A backup battery keeps a robot's position count alive while the power is off. Its circuit board must come out from the rear of the base without opening the main connector panel.

Requirements, from the centre of the panel's window:
- The window is 50 × 88 mm, in a 4 mm steel panel with M4 threads 50 mm above and below the centre.
- The board is 46 × 84 mm and hangs 10 mm behind the part on four standoffs, on a 38 × 76 mm rectangle. Each has a male M3 thread 3 mm long.
- A neighbouring connector's flange begins 31.5 mm to one side of the centre line.
- The window must be covered against dust.
- 200 a year.

Cover and board carrier can be one flat piece: whoever takes out two screws has the battery in hand. It is laser-cut from S235, then drilled and tapped in a jig, and painted.

The width is a compromise. 56 mm covers the window by 3 mm on each side and still leaves 3.5 mm to the neighbouring connector's flange. The height of 114 mm gives the two M4 screws material beyond the window's ends, with 4.5 mm clearance holes.

I choose 3 mm sheet because it matches the standoffs' thread. M3 then has six turns in the plate, and the standoffs' ends don't stand out at the front. The standoffs keep the board in the middle of the window, with 2 mm of room all round as it passes.

The part in FreeCAD (millimetres):

```python
"""Battery hatch."""

import FreeCAD as App
import Part
from FreeCAD import Vector

CLEAR = {3: 3.4, 4: 4.5, 5: 5.5, 6: 6.6, 8: 9, 10: 11, 12: 13.5, 16: 18}

BOARD_POSTS = (38, 76)
HATCH = (56, 114)
HATCH_THICK = 3
HATCH_SCREWS = [(0, s * 50) for s in (-1, 1)]


def drill(shape, spots, d, depth):
    holes = [Part.makeCylinder(d / 2, depth, Vector(x, y, 0)) for x, y in spots]
    return shape.cut(holes)


def grid(size, centre=(0, 0)):
    return [(centre[0] + sx * size[0] / 2, centre[1] + sy * size[1] / 2) for sx in (-1, 1) for sy in (-1, 1)]


HATCH_TAPS = grid(BOARD_POSTS)


def make_battery_hatch():
    width, length = HATCH
    hatch = Part.makeBox(width, length, HATCH_THICK, Vector(-width / 2, -length / 2, 0))
    corners = [e for e in hatch.Edges if abs(e.CenterOfMass.z - HATCH_THICK / 2) < 1e-6]
    hatch = hatch.makeFillet(6, corners)
    hatch = drill(hatch, HATCH_SCREWS, CLEAR[4], HATCH_THICK)
    hatch = drill(hatch, HATCH_TAPS, 3, HATCH_THICK)
    return hatch


result = make_battery_hatch()
Part.show(result)
```
